Design the shaft of a 2 kW servo motor. z = 0 is the mounting face; the drive end is negative.

- Drive end: 22 h6 from z = -55 to -8, key 8 x 7 x 36, M6 thread in the tip.
- Optional lip seal: 30 x 47 x 7, z = -6 to 1, at 3,000 rpm.
- Front bearing: bore 30, z = 4 to 20, retaining ring in front.
- Rotor: 3 mm end rings and a sheet core, bore 32, pressed on at z = 34 to 115. Each sheet has a tab 4.95 wide and 1.3 high.
- Brake hub: bore 25, z = 126 to 140, key 6 x 6 x 12, ring behind.
- Rear bearing: bore 20, z = 154 to 168, ring behind.
- Encoder: bore 8, z = 171 to 181, clocked to the rotor, one M3 screw.
- Loads: 28.65 N m peak; 490 N radial at z = -31.5; 98 N axial.
- 20,000 a year.

Diameters fall from a 38 mm collar toward both ends, so every piece slides on from its own side. The collar, z = 20 to 34, stops the front bearing on one face and the rotor on the other.

Stress is low. Bending at the 22 mm shoulder is 490 x 23.5 / (π x 22³ / 32) = 11 MPa. The 18 mm round left under the 4 mm keyway sees 25 MPa of shear at peak torque. For these loads C45 is enough without hardening. Under the optional seal it is not: the lip rubs at π x 0.030 x 3,000 / 60 = 4.7 m/s, and above 4 m/s it needs about 55 HRC. On shafts that take the seal, the 30 mm journal must be induction hardened to that from z = -6 to 1 before it is ground.

The shaft is turned from both ends, and journals and drive end are ground between 60° centres cut in the mouths of the M6 and M3 threads. Bearing journals are 0.01 over size.

The rotor seat is knurled to 32.06 for the press fit. A groove 5 wide and 1.5 deep takes the sheets' tabs. With the flat on the 8 mm stub, 3.5 from the axis, it ties the encoder's angle to the magnets.

The model, in CadQuery:

```python
"""Shaft."""

from math import radians, tan
import cadquery as cq

LEAD_IN = 0.5  # chamfer of the seats
GLUE_PLAY = 0.02
BEARING_FIT = 0.01
PITCH = {3: 0.5, 4: 0.7, 6: 1.0}  # ISO 261, coarse
SHAFT_TIP = -55
SHAFT_SHOULDER = -8
FRONT_BEARING, FRONT_BEARING_Z = (30, 62, 16), 4  # 6206
REAR_BEARING, REAR_BEARING_Z = (20, 47, 14), 154  # 6204
SHAFT_RINGS = {30: (28.6, 1.5, 3.5), 25: (23.9, 1.2, 3), 20: (19, 1.2, 2.6)}  # DIN 471
RING_PLAY = 0.1
SHAFT_D, TIP_CHAMFER, TIP_M, TIP_THREAD = 22, 0.5, 6, 20  # 22 h6
TIP_CENTRE_D = 8  # the 60 degree centre in the mouth of that thread, on which the shaft is ground
KEY_W = 8
KEY_H = 7
KEY_L = 36
KEYWAY_DEPTH = 4
SHAFT_COLLAR_D, CORE_SEAT_D, KNURL_FIT, HUB_SEAT_D, STUB_D, STUB_Z = 38, 32, 0.06, 25, 8, 171
STUB_L, STUB_FLAT, STUB_FLAT_L, STUB_M, STUB_THREAD, CENTRE_D = 10, 3.5, 6, 3, 6.5, 4  # the flat, from the axis, clocks the encoder
TAB_W = 5
TAB_GROOVE_DEPTH = 1.5
HUB_KEY_W, HUB_KEY_L, HUB_KEYWAY_DEPTH = 6, 12, 3.5  # DIN 6885 form A
KEY_FIT = 0.03  # both keyways are P9
CORE_FRONT = 37
BALANCE_T = 3
HUB_Z = 126
HUB_L = 14


def turned(profile):
    """A half section of (radius, z) points, revolved about the Z axis."""
    return cq.Workplane("XZ").polyline(profile).close().revolve(360, (0, 0, 0), (0, 1, 0))


def rectangle_of(r0, r1, z0, z1):
    return [(r0, z0), (r1, z0), (r1, z1), (r0, z1)]


def tap_drill(m, thread):
    """A blind tapped hole, its mouth at z = 0 and its point toward +z."""
    core, depth = (m - PITCH[m]) / 2, drill_depth(m, thread)
    return [(0, 0), (m / 2, 0), (m / 2, thread), (core, thread), (core, depth), (0, depth + core * tan(radians(20)))]


def drill_depth(m, thread):
    return thread + 3 * PITCH[m]


def tapped_hole(m, thread, end, inward):
    return turned([(r, end + inward * z) for r, z in tap_drill(m, thread)])


def side_plane(x, z):
    """A plane at x, parallel to the axis: its normal is +X, and its own x runs toward the rear."""
    return cq.Plane(origin=(x, 0, z), xDir=(0, 0, 1), normal=(1, 0, 0))


FRONT_RING_Z = FRONT_BEARING_Z + FRONT_BEARING[2]
FRONT_JOURNAL_R, REAR_JOURNAL_R = (FRONT_BEARING[0] + BEARING_FIT) / 2, (REAR_BEARING[0] + BEARING_FIT) / 2
CORE_SEAT_R, STUB_R = (CORE_SEAT_D + KNURL_FIT) / 2, (STUB_D - GLUE_PLAY) / 2
COLLAR_REAR, SHAFT_END = CORE_FRONT - BALANCE_T, STUB_Z + STUB_L
RING_PLACES = {30: FRONT_BEARING_Z - SHAFT_RINGS[30][1], 25: HUB_Z + HUB_L, 20: REAR_BEARING_Z + REAR_BEARING[2]}
SHAFT_GROOVES = [(SHAFT_RINGS[d][0] / 2, z - RING_PLAY * (z < CORE_FRONT), z + SHAFT_RINGS[d][1] + RING_PLAY * (z > CORE_FRONT)) for d, z in RING_PLACES.items()]
SHAFT_FRONT_TURNED = [(SHAFT_D / 2 - TIP_CHAMFER, SHAFT_TIP), (SHAFT_D / 2, SHAFT_TIP + TIP_CHAMFER), (SHAFT_D / 2, SHAFT_SHOULDER),
                      (FRONT_JOURNAL_R - LEAD_IN, SHAFT_SHOULDER), (FRONT_JOURNAL_R, SHAFT_SHOULDER + 2 * LEAD_IN), (FRONT_JOURNAL_R, FRONT_RING_Z),
                      (SHAFT_COLLAR_D / 2 - LEAD_IN, FRONT_RING_Z), (SHAFT_COLLAR_D / 2, FRONT_RING_Z + LEAD_IN), (SHAFT_COLLAR_D / 2, COLLAR_REAR)]
SHAFT_REAR_TURNED = [(STUB_R - LEAD_IN, SHAFT_END), (STUB_R, SHAFT_END - LEAD_IN), (STUB_R, STUB_Z),
                     (REAR_JOURNAL_R - 0.3, STUB_Z), (REAR_JOURNAL_R, STUB_Z - 0.3), (REAR_JOURNAL_R, REAR_BEARING_Z),
                     (HUB_SEAT_D / 2 - LEAD_IN, REAR_BEARING_Z), (HUB_SEAT_D / 2, REAR_BEARING_Z - LEAD_IN), (HUB_SEAT_D / 2, HUB_Z),
                     (CORE_SEAT_R - LEAD_IN, HUB_Z), (CORE_SEAT_R, HUB_Z - 2 * LEAD_IN), (CORE_SEAT_R, COLLAR_REAR)]
KEYWAY_FLOOR, HUB_KEYWAY_FLOOR, HUB_KEY_Z = SHAFT_D / 2 - KEYWAY_DEPTH, HUB_SEAT_D / 2 - HUB_KEYWAY_DEPTH, HUB_Z + HUB_L / 2
TAB_GROOVE_FLOOR, TAB_GROOVE_END = CORE_SEAT_D / 2 - TAB_GROOVE_DEPTH, CORE_FRONT - TAB_W / 2

shaft = turned([(0, SHAFT_TIP), *SHAFT_FRONT_TURNED, *reversed(SHAFT_REAR_TURNED), (0, SHAFT_END)])
for root, start, end in SHAFT_GROOVES:
    shaft = shaft.cut(turned(rectangle_of(root, SHAFT_COLLAR_D, start, end)))

keyway = cq.Workplane(side_plane(KEYWAY_FLOOR, SHAFT_TIP)).slot2D(2 * KEY_L, KEY_W - KEY_FIT).extrude(KEY_H)
hub_keyway = cq.Workplane(side_plane(HUB_KEYWAY_FLOOR, HUB_KEY_Z)).slot2D(HUB_KEY_L, HUB_KEY_W - KEY_FIT).extrude(KEY_H)
tab_groove = cq.Workplane(side_plane(TAB_GROOVE_FLOOR, HUB_Z)).slot2D(2 * (HUB_Z - TAB_GROOVE_END), TAB_W).extrude(STUB_D)
stub_flat = cq.Workplane(side_plane(STUB_FLAT, SHAFT_END)).rect(2 * STUB_FLAT_L, STUB_D).extrude(STUB_D)
shaft = shaft.cut(keyway).cut(hub_keyway).cut(tab_groove).cut(stub_flat)

shaft = shaft.cut(tapped_hole(TIP_M, TIP_THREAD, SHAFT_TIP, 1))
shaft = shaft.cut(tapped_hole(STUB_M, STUB_THREAD, SHAFT_END, -1))
for end, d, inward in ((SHAFT_TIP, TIP_CENTRE_D, 1), (SHAFT_END, CENTRE_D, -1)):
    shaft = shaft.cut(turned([(0, end), (d / 2, end), (0, end + inward * d / 2 * tan(radians(60)))]))

result = shaft
```
